Each arm of a cargo drone folds down at a hinge, and this thumb lever keeps the joint shut. Measure from its pivot, a 4 mm pin 20 mm long across the arm, with x toward the hub and z up. The fixed half carries a 5 mm steel catch pin, also 20 long, at x 77, z 0. A rib 12 mm wide stands between the pins, up to z 6. The arm's tube has its top at z -10.

A 6 mm compression spring stands at x -11 on a floor at z -6, and gives 15 N at 14 mm long. An upright M4 screw with a 16 mm knurled head, at x 20, locks the lever down. The lever must pull the joint free of play, take up wear, and hold 750 N in a hard landing. Rain and grit are normal. Yearly need: 720.

The lever has to straddle the rib, so it is a channel 18 mm wide with 2.8 mm walls and a 3 mm roof that clears the rib by 1 mm. It is milled from 7075 bar and hard anodised, because the barb rubs on steel.

The barb slopes at 7 degrees, so pressing the lever down draws the faces together. The throat leaves 2 mm above the pin, but the roof meets the rib after 1 mm. The pivot's bore is 4.1 mm, and its 0.05 mm of play toward the hub uses up the first 0.4 mm. As the barb wears it can sink by the other 0.6 mm, which makes up about 0.07 mm. A ramp at the nose lifts it over the pin when the arm swings up.

The roof and walls above the catch pin are the weakest section. The 750 N pulls about 8 mm below its centre, which gives some 165 MPa, against about 500 for this alloy. Pressing the tail opens the lever about 7.6 degrees, until it meets the tube. The lock screw's hole is 6.6 mm and set 0.7 mm off, so the tilting lever clears the screw.

The model, in FreeCAD:

```python
"""Fold latch, drawn about its pivot. Here x points away from the hub, opposite to the brief's x; CATCH_X and PIVOT_X are measured from the joint's meeting faces."""

import math
import FreeCAD as App
import Part
from FreeCAD import Vector


def cos(degrees):
    return math.cos(math.radians(degrees))


def tan(degrees):
    return math.tan(math.radians(degrees))


CLEAR = {3: 3.4, 4: 4.5, 5: 5.5, 6: 6.6}
CATCH_X = -9
PIVOT_X = 68
CATCH_D = 5
PIVOT_D = 4
SPRING_X = 11
SPRING_SEAT_D = 6.5
LATCH_W, LATCH_SLOT, LATCH_TOP, LATCH_ROOF, LATCH_BOTTOM = 18, 12.4, 10, 7, -5
LATCH_NOSE, LATCH_KNEE, LATCH_TAIL, SPRING_DIMPLE = -88, 24, 38, 1
LATCH_WEDGE, LATCH_TAKE_UP = 7, 2
LOCK_X = -20
LOCK_HOLE_X = LOCK_X - 0.7  # the lifted latch clears the screw too


def outline(*points):
    """A face through corners (x, y) or (x, y, radius)."""
    plain = [Vector(p[0], p[1], 0) for p in points]
    corners = []  # each corner's arc as (start, middle, end), or its single point
    for i, p in enumerate(points):
        corner = plain[i]
        if len(p) < 3:
            corners.append((corner,))
            continue
        back = (plain[i - 1] - corner).normalize()
        ahead = (plain[(i + 1) % len(plain)] - corner).normalize()
        half = back.getAngle(ahead) / 2
        setback = p[2] / math.tan(half)
        inward = (back + ahead).normalize()
        middle = corner + inward * (p[2] / math.sin(half) - p[2])
        corners.append((corner + back * setback, middle, corner + ahead * setback))

    edges = []
    for i, corner in enumerate(corners):
        if len(corner) == 3:
            edges.append(Part.Arc(*corner).toShape())
        edges.append(Part.LineSegment(corner[-1], corners[(i + 1) % len(corners)][0]).toShape())
    return Part.Face(Part.Wire(edges))


def span(x0, x1, y0, y1, radius):
    return outline(*[(x, y, radius) for x, y in ((x0, y0), (x1, y0), (x1, y1), (x0, y1))])


def latch_side():
    """The latch from the side, about its pivot: a ramp leads the barb over the catch pin, and the barb's slope draws the joint's faces together."""
    pin, r, low = CATCH_X - PIVOT_X, CATCH_D / 2, LATCH_BOTTOM + 1
    throat = r + LATCH_TAKE_UP

    def barb(z):
        return pin - r / cos(LATCH_WEDGE) + z * tan(LATCH_WEDGE), z

    return outline((LATCH_NOSE, LATCH_TOP, 3), (LATCH_NOSE, 3.5), (barb(low)[0] - 1.5, low), barb(low), (*barb(throat), 2.1), (pin + 5, throat, 4), (pin + 13, 0, 6),
                   (-22, 0, 6), (-10, LATCH_BOTTOM, 6), (LATCH_TAIL, LATCH_BOTTOM), (LATCH_TAIL, LATCH_BOTTOM + 3, 1), (LATCH_KNEE, LATCH_TOP, 8))


def make_fold_latch():
    side = latch_side().rotated(Vector(0, 0, 0), Vector(1, 0, 0), 90)
    latch = side.translated(Vector(0, -LATCH_W / 2, 0)).extrude(Vector(0, LATCH_W, 0))

    slot = span(LATCH_NOSE - 10, LATCH_KNEE - 2, -LATCH_SLOT / 2, LATCH_SLOT / 2, 4.5)
    slot = slot.translated(Vector(0, 0, LATCH_ROOF)).extrude(Vector(0, 0, -2 * LATCH_TOP))
    latch = latch.cut(slot)

    dimple = Part.makeCylinder(SPRING_SEAT_D / 2, 2 * SPRING_DIMPLE, Vector(SPRING_X, 0, LATCH_ROOF - SPRING_DIMPLE))
    latch = latch.cut(dimple)

    lock_hole = Part.makeCylinder(CLEAR[6] / 2, LATCH_TOP - LATCH_BOTTOM + 2, Vector(LOCK_HOLE_X, 0, LATCH_BOTTOM - 1))
    latch = latch.cut(lock_hole)

    pivot = Part.makeCylinder(PIVOT_D / 2 + 0.05, LATCH_W, Vector(0, -LATCH_W / 2, 0), Vector(0, 1, 0))
    return latch.cut(pivot)


result = make_fold_latch()
Part.show(result)
```
